- Datum: the turntable's flat rim, and its axis.
- Job: soften a lamp's light and carry the carousel's roof. Parents twist it off to uncover the lamp.
- Turntable: a step 6.3 mm high, radius 42.45 mm at its foot, tapering 1.4 degrees. Round it are five keyholes through a 1.8 mm plate: wide part 14 degrees, to radius 46 mm; narrow part to radius 44.45 mm. Locks after 13 degrees. At one keyhole a spring drops behind the locked hook; its opening takes away the plate over 3.6 degrees of that hook.
- Below the plate, rod clips come in to radius 45.9 mm.
- Figures turn with it, inner faces at radius 45.9 mm, 13 to 42 mm high.
- Inside: a picture cup and its catches, within radius 38.2 mm, up to 56.3 mm.
- Roof: four 4.6 mm bosses for 2.2 mm screws at radius 38.3 mm, ending 82 mm high.
- Loads: 100 N down, 70 N up.
- 100,000 a year.

Frosted polypropylene scatters the light and makes tough hooks. The shade is a plain tube with a 1.3 mm wall, moulded in a textured cavity. Its 1.4 degree taper matches the step and frees the texture from the mould.

The foot has an outside radius of 44.1 mm. That gives 0.35 mm of play on the step and about 2 mm to the figures.

Five hooks, 9 degrees wide and 1.5 mm thick, reach out to 45.3 mm. They overlap the narrow slots by 0.85 mm and pass the rod clips by 0.6 mm. Shared equally, a 70 N pull puts 14 N on each, about 14/(0.85 x 7.1) = 2.3 MPa on the overlap. The spring's opening leaves one hook only 4.2 mm of its width under the plate, so that one sees 14/(0.85 x 4.2) = 3.9 MPa, still far below polypropylene's yield of about 30 MPa. They point outward, so a straight pull forms them.

At the top, a 1.3 mm flange turns inward to 34.5 mm radius, with four 2.5 mm holes. The screws are driven from below through the open foot, out of sight in use.

The model, in OpenSCAD:

```openscad
// Shade. The turntable's flat rim, the brief's datum, lies at Z = 61.

$fn = 96;

THIN = 1.3;
PLAY = 0.25;
CLEAR_D = 2.5;
TABLE_Z = 61;
TABLE_T = 1.8;
RABBITS = 5;
SHADE_R = 44.1;
SHADE_TAPER = 1.4;
SHADE_TOP = 143;
FLANGE_R = 34.5;
SHADE_SCREWS = 4;
SHADE_SCREW_R = 38.3;
SLOT_AT = -162;
LUG_T = 1.5;
HOOK_R = 45.3;
HOOK_ARC = 9;
CAP_TWIST = 13;
TABLE_TURN = SLOT_AT + 3 * 360 / RABBITS;  // the turntable's angle in the assembly, with its spring toward the back
CANOPY_TURN = -51.5;
eps = 0.01;

function slope(height, angle) = height * tan(angle);

function shade_r(z) = SHADE_R - slope(z - TABLE_Z, SHADE_TAPER);

// A wedge between two hooks, open toward the axis, its middle on +X.
module hook_gap(height) {
    half = (360 / RABBITS - HOOK_ARC) / 2;
    near = HOOK_R / 2;
    far = HOOK_R + 1;
    linear_extrude(height)
        polygon([
            [near, -slope(near, half)], [far, -slope(far, half)],
            [far, slope(far, half)], [near, slope(near, half)]
        ]);
}

module shade() {
    hook = TABLE_Z - TABLE_T - PLAY;
    top = SHADE_TOP - THIN;

    difference() {
        // a tube with a flange for the canopy's screws, and a lipped ring below for the hooks
        rotate_extrude($fn = 360)
            polygon([
                [SHADE_R - THIN, TABLE_Z],
                [SHADE_R - THIN + 0.05, hook - LUG_T],
                [HOOK_R, hook - LUG_T],
                [HOOK_R, hook],
                [SHADE_R, hook],
                [SHADE_R, TABLE_Z],
                [shade_r(SHADE_TOP), SHADE_TOP],
                [FLANGE_R, SHADE_TOP],
                [FLANGE_R, top],
                [shade_r(top) - THIN, top]
            ]);

        // screws
        for (i = [0 : SHADE_SCREWS - 1])
            rotate([0, 0, CANOPY_TURN - TABLE_TURN + CAP_TWIST + i * 360 / SHADE_SCREWS])
                translate([SHADE_SCREW_R, 0, top - eps])
                    cylinder(d = CLEAR_D, h = THIN + 2 * eps);

        // gaps that part the ring into hooks
        for (i = [0 : RABBITS - 1])
            rotate([0, 0, (i + 0.5) * 360 / RABBITS])
                translate([0, 0, hook - LUG_T - 1])
                    hook_gap(TABLE_Z - (hook - LUG_T - 1));
    }
}

shade();
```
